This spindle holds an armature in a spring-closed collet and turns it from slot to slot in a winding machine.

- Datum: front face of the front bearing; rearward is positive.
- Bearings 6005 (25 × 47 × 12, inner ring 32 across) at 0 to 12 and 98 to 110. A loose spacer fills 12 to 62.
- Gear wheel, bore 25, at 62 to 98, with an 8 × 7 × 25 key centred at 80. Locknut M25 × 1.5, 7 wide, from 110.
- The collet's retainer, 24 outside, screws on by M20 × 1 from -121 to -107 and seats at -105.
- Disc springs, 16 across, push rearward on a seat at -64 with 835 N while the collet grips, and 960 N when it is released. An 8 mm release rod passes through.
- Room: a fixed 32 mm bore ahead of 0; the rod's knob begins at 125.
- Torque 4.4 N m, peak 13.2. One wire can pull 60 N sideways at -235.
- 60 a year.

Bearings, gear and collet must all run true to one axis, so the spindle is one piece of 42CrMo4, 240 mm long, turned and then ground between centres.

A 31 mm collar ends at the datum. It bears on the inner ring only and clears the fixed 32 mm bore by 0.5 mm. One locknut clamps bearings, spacer and wheel against it. The 25 mm seat stops at 108, so the nut reaches the ring before the thread runs out. Under the spacer the shaft is relieved to 24.6 mm, which lets the parts slide on easily.

A gun-drilled 8.5 mm hole passes the rod, and a 16.3 mm bore from the front takes the springs. That leaves the M20 × 1 thread as the weakest place, with a wall of 1.2 mm at its root. The springs load it with 835 / 68 = 12 MPa, and the sideways wire adds at most 60 × 128 / 280 = 27 MPa, before notch effect. The keyseat is 4 mm deep and leaves 4.25 mm above the rod's hole.

The model, in OpenSCAD:

```openscad
// Index spindle, along y, with rearward positive.
// The datum, the front face of the front bearing, lies at y = 235.

$fn = 96;

RELIEF = 2;
COLLET_D = 16;
RETAINER_END = 130;
SPRINGS_Y = [113, 171];
FRONT_PLATE_Y = [235, 255];
REAR_PLATE_Y = [325, 345];
WHEEL_Y = 309;

start = RETAINER_END - 16;
seat = FRONT_PLATE_Y[0];
end = REAR_PLATE_Y[1];
hole = 8.5;
edge = 0.5;
eps = 0.01;

// Revolves corners (diameter, place along y) about the y axis.
module turned(profile) {
    rotate([-90, 0, 0])
        rotate_extrude()
            polygon([for (c = profile) [c[0] / 2, c[1]]]);
}

// ISO 773, lying along y on z = 0.
module make_key(width, height, length) {
    hull()
        for (side = [-1, 1])
            translate([0, side * (length - width) / 2, 0])
                cylinder(d = width, h = height);
}

difference() {
    turned([
        [hole, start],
        [20 - 2 * edge, start],
        [20, start + edge],
        [20, RETAINER_END],
        [24 - 2 * edge, RETAINER_END],
        [24, RETAINER_END + edge],
        [24, seat - 7],
        [31 - 2 * edge, seat - 7],
        [31, seat - 7 + edge],
        [31, seat - edge],
        [31 - 2 * edge, seat],
        [24.4, seat],
        [24.4, seat + RELIEF],
        [25, seat + RELIEF],
        [25, end - RELIEF],
        [22.8, end - RELIEF],
        [22.8, end + 1],
        [25, end + 1],
        [25, end + 9 - edge],
        [25 - 2 * edge, end + 9],
        [hole + 2 * edge, end + 9],
        [hole, end + 9 - edge]
    ]);

    // relief under the spacer
    turned([
        [26, seat + 10],
        [24.6, seat + 17],
        [24.6, WHEEL_Y - 17],
        [26, WHEEL_Y - 10]
    ]);

    // bore for the disc springs
    translate([0, start - eps, 0])
        rotate([-90, 0, 0])
            cylinder(d = COLLET_D + 0.3, h = SPRINGS_Y[1] - start + eps);

    // keyway of the wheel
    translate([0, WHEEL_Y + 6, 8.5])
        make_key(8, 7, 25);
}
```
